We need 2,000 covers a year for a motor drive that sits on top of a burette and is twisted on and off by hand against 0.8 N·m. From the drive's axis and lower face, a 62.4 mm bottom plate closes the opening, a metal frame of 61.6 mm has its top at 16 mm and takes two M2.5 studs 27.5 mm to left and right, motors reach 28.3 mm out and 72 mm up, and a 40 x 48 mm board, 40 mm from left to right and with corners of 8 mm radius, lies at 82 to 84 mm with plugs about 10 mm high. Two 2.4 mm light pipes face the front, 12 mm left of centre at 74.4 and 79.5 mm, and the cable leaves at the rear, 5.5 mm up, through a strain relief with a 6 mm neck whose groove is 2.3 mm wide and ends 38 mm out; methanol may splash on it.

The cover must slip down over a finished, wired drive, so it is a single deep cup. Glass-filled PBT stays stiff in a 2 mm wall and stands splashes of methanol.

It is 67 mm across at the foot and 98 mm high, with 1 degree of draft so that it leaves the mould. Two flats lean in from about 15 mm up to 47 mm across at the top. They give the hand a grip for the twist and still clear the board. The frame sets how low they may start: at its top edge the cover is 62.29 mm wide inside, which leaves 0.35 mm a side. Flats from about 12 mm up would leave only 0.02 mm, less than such a moulding varies, and the cover could jam before it is down.

Inside, two bosses start at 16 mm and rest on the frame. They are drilled and tapped M2.5, 10 mm deep, for the studs. Each boss runs up until it merges with the leaning flat, so the core draws straight out.

At the rear a small hood reaches to 38 mm. Its slot is open below and drops over the strain relief's neck, so the cable needn't be threaded through. One slide forms both 2.5 mm lamp holes.

The model, in CadQuery:

```python
"""Drive cover."""

import math
import cadquery as cq

DRAFT = 1
SHUT_DRAFT = 3  # openings whose sides run on as a step in the mould's parting
DRIVE_D, DRIVE_H, COVER_T, FACET_Z, FACET_TOP = 67, 98, 2, 13, 23.5  # the flats start high enough to clear the frame
LAMP_X, LAMP_ZS, LAMP_D, FACET_BLEND = -12, (74.4, 79.5), 2.5, 3  # two lenses; their LEDs hang under the board, and no lead goes to the cover
LAMPS = [(LAMP_X, z) for z in LAMP_ZS]
OUTLET_W = 12
OUTLET_END = 38
OUTLET_H = 12
CORD_Z = 5.5
OUTLET_D = 6
STUD_X = 27.5
DISC_TOP = 16


def tan(degrees):
    return math.tan(math.radians(degrees))


def polar(radius, degrees):
    return radius * math.cos(math.radians(degrees)), radius * math.sin(math.radians(degrees))


def turn(corners, x=0):
    """A body of revolution about the upright axis at x, from its (radius, z) corners."""
    return (
        cq.Workplane("XZ", origin=(x, 0, 0))
        .polyline(corners)
        .close()
        .revolve(360, (0, 0, 0), (0, 1, 0))
    )


def cover_body(inset=0):
    """Round below, with two flanks that lean in toward the top."""
    lean = (DRIVE_D / 2 - FACET_TOP) / (DRIVE_H - FACET_Z)
    radius, height = DRIVE_D / 2 - inset, DRIVE_H - inset
    foot, top = FACET_TOP + lean * DRIVE_H - inset, FACET_TOP - inset
    flanks = (
        cq.Workplane("XZ")
        .polyline([(-foot, 0), (foot, 0), (top, DRIVE_H), (-top, DRIVE_H)])
        .close()
        .extrude(40, both=True)
    )
    body = turn([(radius, 0), (radius - height * tan(DRAFT), height), (0, height), (0, 0)]).intersect(flanks)
    if not inset:
        body = body.edges("%ELLIPSE").fillet(FACET_BLEND)
        body = body.faces(">Z").edges().fillet(1.2)
    if inset == COVER_T:
        body = body.faces(">Z").edges().fillet(COVER_T / 2)
    outlet = (
        cq.Workplane("XY", origin=(0, 32, 0))
        .rect(OUTLET_W - 2 * inset, 2 * (OUTLET_END - 32 - inset))
        .extrude(OUTLET_H - inset, taper=DRAFT)
    )
    return body.union(outlet)


def outlet_slot(start, end):
    """The cover comes down over the strain relief's neck with this slot, which widens toward its mouth."""
    x, z = polar(OUTLET_D / 2, SHUT_DRAFT)
    mouth = x + (CORD_Z + z) * tan(SHUT_DRAFT)
    return (
        cq.Workplane("XZ", origin=(0, end, 0))
        .moveTo(-mouth, 0)
        .lineTo(mouth, 0)
        .lineTo(x, CORD_Z + z)
        .threePointArc((0, CORD_Z + OUTLET_D / 2), (-x, CORD_Z + z))
        .close()
        .extrude(end - start)
    )


COVER_TAP, COVER_BORE = 10, 11.5


def moulded_drive_cover():
    bosses = (
        cq.Workplane("XY", origin=(STUD_X + 3.5, 0, DISC_TOP))
        .placeSketch(cq.Sketch().rect(12, 4.6).vertices().fillet(2.2))
        .extrude(75 - DISC_TOP, taper=-0.5)
        .mirror("YZ", union=True)
        .intersect(cover_body(COVER_T / 2))
    )
    lamps = cq.Workplane("XZ", origin=(0, -22, 0)).pushPoints(LAMPS).circle(LAMP_D / 2).extrude(14)
    return (
        cover_body()
        .cut(cover_body(COVER_T))
        .union(bosses)
        .cut(outlet_slot(OUTLET_END - 4, OUTLET_END + 2))
        .cut(lamps)
    )


# a tapped hole whose bore ends in the drill's point
tapped = turn(
    [
        (0, DISC_TOP),
        (2.5 / 2, DISC_TOP),
        (2.5 / 2, DISC_TOP + COVER_TAP),
        (2.05 / 2, DISC_TOP + COVER_TAP),
        (2.05 / 2, DISC_TOP + COVER_BORE),
        (0, DISC_TOP + COVER_BORE + 0.3 * 2.05),
    ],
    STUD_X,
)

result = moulded_drive_cover().cut(tapped).cut(tapped.mirror("YZ"))
```
